The undriven end of a 2 m rotating brush needs a journal that plugs into it and turns in a bearing. From the brush's end face: the brush has a square socket, 12.1 mm across and 26 mm deep, which opens into a 20 mm bore behind; a 15 mm flange bearing fills 8.5 to 27 mm; the 6 mm plate that it is bolted to follows, with an 18 mm hole. These places hold with the brush pushed up against the journal; the mount at its other end leaves it 2 mm of end play. Weight and bristle drag come to about 50 N across the shaft, at 300 rpm. The brush may not creep out of its bearing, yet must come off with hand tools on site. Wet and dusty at times; 600 a year.

It is a stepped shaft, so I turn it from stainless 303, which cuts easily and needs no coating in the bearing. The journal is 14.98 mm, to slide into the 15 mm bore.

On the brush's side a 26 mm tongue is milled to 12 mm across its flats, for 0.1 mm of play in the socket. Its corners keep the round of the 14.98 mm bar, and its tip is tapered 2 mm to find the socket. A 20 mm collar, 8.5 mm long, fills the space between brush and bearing and stops the shaft there.

The journal ends 1 mm beyond the plate. A 20 mm long M10 stud follows, relieved to 8 mm in diameter where the thread begins. A washer and locking nut on it seat against the journal's end, clear of the plate. A washer wider than the 18 mm hole then keeps the shaft from pulling through, even if the bearing's own set screw works loose. The tongue itself only slides in the socket, but with 2 mm of end play the brush can't leave it: 24 of its 26 mm stay inside.

CAD program (OpenSCAD, mm):

```openscad
// Tail shaft.

$fn = 96;

eps = 0.01;

LEAD_IN = 0.5;
TAIL_BRACKET_Y = -2065;
TUBE_L = 2000;
PLUG_FLANGE = 5;
SECTION_L = TUBE_L + 2 * PLUG_FLANGE;
SECTION_GAP = 25;
SECTION_Y = SECTION_GAP + SECTION_L / 2;
SHAFT_FIT = 14.98;
SHAFT_COLLAR = 20;
TONGUE = 12;
TONGUE_L = 26;
UNIT_H = 18.5;
BRACKET_T = 6;
STUD_D = 10;
STUD_L = 20;
STUD_RELIEF = 3;
STUD_NECK = 8;
TAIL_COLLAR = -TAIL_BRACKET_Y - BRACKET_T / 2 - UNIT_H - SECTION_Y - SECTION_L / 2;
TAIL_SHAFT_L = TAIL_COLLAR + UNIT_H + BRACKET_T + 1;

TONGUE_NOSE = 2; // lead-in, down to 1 mm under the size across the flats
STUD_END = TAIL_SHAFT_L + STUD_L;

// A round piece from its half section, as [diameter, z] corners.
module turned(outline) {
    rotate_extrude()
        polygon([for (p = outline) [p[0] / 2, p[1]]]);
}

// Square tongue with turned corners and nose, rooted inside the collar.
module tongue() {
    intersection() {
        turned([
            [0, -TONGUE_L],
            [SHAFT_FIT - 2 * TONGUE_NOSE, -TONGUE_L],
            [SHAFT_FIT, TONGUE_NOSE - TONGUE_L],
            [SHAFT_FIT, TAIL_COLLAR / 2],
            [0, TAIL_COLLAR / 2]
        ]);
        translate([-TONGUE / 2, -TONGUE / 2, -TONGUE_L - eps])
            cube([TONGUE, TONGUE, TONGUE_L + TAIL_COLLAR]);
    }
}

// Collar, shaft and threaded stud with its relief neck.
module shaft() {
    turned([
        [0, 0],
        [SHAFT_COLLAR, 0],
        [SHAFT_COLLAR, TAIL_COLLAR],
        [SHAFT_FIT, TAIL_COLLAR],
        [SHAFT_FIT, TAIL_SHAFT_L - LEAD_IN],
        [SHAFT_FIT - 2 * LEAD_IN, TAIL_SHAFT_L],
        [STUD_NECK, TAIL_SHAFT_L],
        [STUD_NECK, TAIL_SHAFT_L + STUD_RELIEF],
        [STUD_D, TAIL_SHAFT_L + STUD_RELIEF],
        [STUD_D, STUD_END - 1],
        [STUD_D - 2, STUD_END],
        [0, STUD_END]
    ]);
}

union() {
    shaft();
    tongue();
}
```
